This column carries a wafer lift's platform and encloses the screw that raises it. Sizes in mm from its axis and foot, y back, z up.
- Carriage: in front, on the plane y = −18.5, up to z = 22. M4 screws at x = ±10, z = 11; pins of 4 at (x, z) = (−11, 4) and (11, 18).
- Lift nut: under the foot, with a pilot 30.2 across and three M3 screws on a 38 circle.
- Follower nut: 29.9 across, at z = 20 to 35, free to slide. An M3 screw in front at z = 26.5 stops it turning.
- Lead screw: 12.7 across, inside.
- Head plate: at z = 245, six M3 screws on a 38 circle.
- It moves through a 63 hole with a thin cable tied on.
- Load: 12 N m forward; it may add 0.05 of tilt over 200.
- Cleanroom; 300 a year, no dies.

A tube encloses the screw and resists bending with little weight, so I saw this from 6061-T6 tube, 48.3 mm across with a 10 mm wall. Over the 223 mm above the carriage, 12 N m turns its top by 12,000 × 223 / (69,000 × 235,000) = 0.00017, or 0.03 mm over 200.

The thick wall also takes the fixings. M3 threads go straight into both ends, and the milled flat for the carriage still leaves 3.25 mm at its thinnest. Where the M4 screws enter there is 7 mm. The load pulls on each of them with 12,000 / (2 × 11) = 545 N, and the holes for two pins keep the column upright on the carriage.

The lowest 40 mm is bored to 30.5 mm, true to the outside. It centres the lift nut and gives the follower room to slide. Above that the tube keeps its own 28.3 mm bore, well clear of the screw.

The model, in OpenSCAD:

```openscad
// Column.

$fn = 96;
eps = 0.01;

SIDES = [-1, 1];
PITCH = 0.5;  // M3
FLAT_HEAD = 2.24;
DOWEL_D = 4;
DOWEL_SLIP = DOWEL_D + 0.02;
COLUMN_Z = 97;
COLUMN_D = 48.3;
COLUMN_L = 245;
COLUMN_FLAT = 18.5;
COLUMN_WALL = 10;  // thick-walled tube
COLUMN_CIRCLE = 38;
COLUMN_BORE = COLUMN_D - 2 * COLUMN_WALL;
NUT_SEAT_D = 30.5;  // bored true to the outside, for both nuts
NUT_SEAT_L = 40;
KEY_SCREW_Z = 26.5;
KEY_SCREW_R = 23.9;
CARRIAGE_TOP = 119;
COLUMN_SCREW_Z = -11;
COLUMN_SCREWS = [for (s = SIDES) [s * 10, COLUMN_SCREW_Z]];
COLUMN_DOWELS = [for (s = SIDES) [s * 11, COLUMN_SCREW_Z + s * 7]];  // keep the column upright on the plate
RIM = 0.4;

seat = CARRIAGE_TOP - COLUMN_Z;

// Places on a face that looks to the front.
module front(points) {
    for (point = points)
        translate(point) rotate([90, 0, 0]) children();
}

module around(diameter, count, start = 90) {
    for (i = [0 : count - 1])
        rotate([0, 0, start + i * 360 / count])
            translate([diameter / 2, 0, 0]) children();
}

// A hole down from z = 0.
module drilled(diameter, depth) {
    translate([0, 0, -depth]) cylinder(d = diameter, h = depth + eps);
}

// Blind threads, with the core hole three pitches deeper.
module tapped(thread, depth) {
    drilled(thread, depth);
    drilled(thread - PITCH, depth + 3 * PITCH);
}

module countersunk(thread, through, hole) {
    radius = FLAT_HEAD * thread / 2;
    drilled(hole, through);
    translate([0, 0, 1 - radius]) cylinder(r1 = 1, r2 = radius + 1, h = radius);
}

module tube() {
    outer = COLUMN_D / 2;
    bore = COLUMN_BORE / 2;
    nut_seat = NUT_SEAT_D / 2;
    rotate_extrude()
        polygon([
            [nut_seat + RIM, 0],
            [outer - RIM, 0],
            [outer, RIM],
            [outer, COLUMN_L - RIM],
            [outer - RIM, COLUMN_L],
            [bore + RIM, COLUMN_L],
            [bore, COLUMN_L - RIM],
            [bore, NUT_SEAT_L],
            [nut_seat, NUT_SEAT_L],
            [nut_seat, RIM]
        ]);
}

difference() {
    tube();
    translate([-COLUMN_D / 2, -COLUMN_D, -eps])
        cube([COLUMN_D, COLUMN_D - COLUMN_FLAT, seat + 0.3 + eps]);
    front([for (p = COLUMN_SCREWS) [p[0], -COLUMN_FLAT, seat + p[1]]])
        drilled(4, COLUMN_FLAT);
    front([for (p = COLUMN_DOWELS) [p[0], -COLUMN_FLAT, seat + p[1]]])
        drilled(DOWEL_SLIP, COLUMN_FLAT);
    front([[0, -KEY_SCREW_R, KEY_SCREW_Z]])
        countersunk(3, KEY_SCREW_R, hole = 3);
    around(COLUMN_CIRCLE, 3) rotate([180, 0, 0]) tapped(3, 8);
    translate([0, 0, COLUMN_L]) around(COLUMN_CIRCLE, 6) tapped(3, 8);
}
```
